Fingers must not reach a winch's chain from the drum's side. This sheet closes the back of the guard over the upper sprocket.

Measured from the drum's axis and the chain's middle plane, positive toward the drum:
- The guard's rim is 90.5 mm in inside radius, centred 13 mm above the axis, runs straight down from there to 21 mm below the axis, and ends at 13.
- The chain reaches 8.5.
- The sprocket's hub, 70 mm across, turns through the sheet.
- A fixed case has a back whose near face lies at 14.5 and whose top edge is level with the axis, with a notch that leaves 3 mm round the hub's lower half. Sheet and back must overlap.
- Guard and sheet are lowered together from above, with hub and case in place.
- Openings may be 4 mm at most, and 2 mm or more from the chain.

No load but a hand's touch. Rain, chain oil. 200 a year.

There is 4.5 mm between the chain and the end of the rim, so the sheet must be thin. At 1.5 mm, flush with the rim's end, it leaves 3 mm to the chain and 1.5 mm to the case's back.

Its arch has a radius of 90.3 mm, 0.2 mm inside the rim. It drops in without forcing, and short welds hold it. 304 sheet matches a stainless guard and stands rain and oil.

The hub decides the opening: a slot 76 mm wide, rounded about the drum's axis and open at the bottom. That leaves 3 mm round the hub's upper half, as the case's notch does round the lower, and lets the guard come straight down over it.

The slot leaves two legs beside the hub. They run to 26 mm below the axis and so overlap the case's back by 26 mm, which shuts the joint between the two guards.

The sheet is flat, so laser cutting finishes its shape.

CAD program (build123d, mm):

```python
"""Guard back. The origin is the centre of its arch, 13 above the drum's axis; Y points up.
Z points toward the drum, from the sheet's face 11.5 from the chain's middle plane."""

from build123d import *

FRAME_H = 310
FRAME_Z = 90  # underside above the floor
FRAME_TOP = FRAME_Z + FRAME_H
BLOCK_H = 28  # pillow block KP004
DRUM_Z = FRAME_TOP + BLOCK_H
DRUM_SPROCKET_HUB = 70
GUARD_R = 92
GUARD_Z = DRUM_Z + 13  # centre of the arch
GUARD_LOW = FRAME_TOP + 7
GUARD_BAND_T = 1.5
GUARD_SLOT = 32
GUARD_BACK_R = GUARD_R - GUARD_BAND_T - 0.2  # the back lies inside the band and shuts the guard toward the drum
GUARD_BACK_LOW = FRAME_TOP + 2
CASE_HUB_GAP = 3  # round the sprockets' hubs


def guard_outline(radius=GUARD_R, low=GUARD_LOW, slot=GUARD_SLOT):
    """The guard's side or back, from the centre of its arch."""
    with BuildSketch(mode=Mode.PRIVATE) as side:
        Circle(radius)
        split(bisect_by=Plane.XZ, keep=Keep.BOTTOM)
        Rectangle(2 * radius, GUARD_Z - low, align=(Align.CENTER, Align.MAX))
        with Locations((0, DRUM_Z - GUARD_Z - slot)):
            SlotCenterToCenter(2 * slot, slot, rotation=90, mode=Mode.SUBTRACT)  # drops over the shaft or hub
    return side.sketch


with BuildPart() as back:
    extrude(guard_outline(GUARD_BACK_R, GUARD_BACK_LOW, DRUM_SPROCKET_HUB + 2 * CASE_HUB_GAP), GUARD_BAND_T)

result = back.part
```
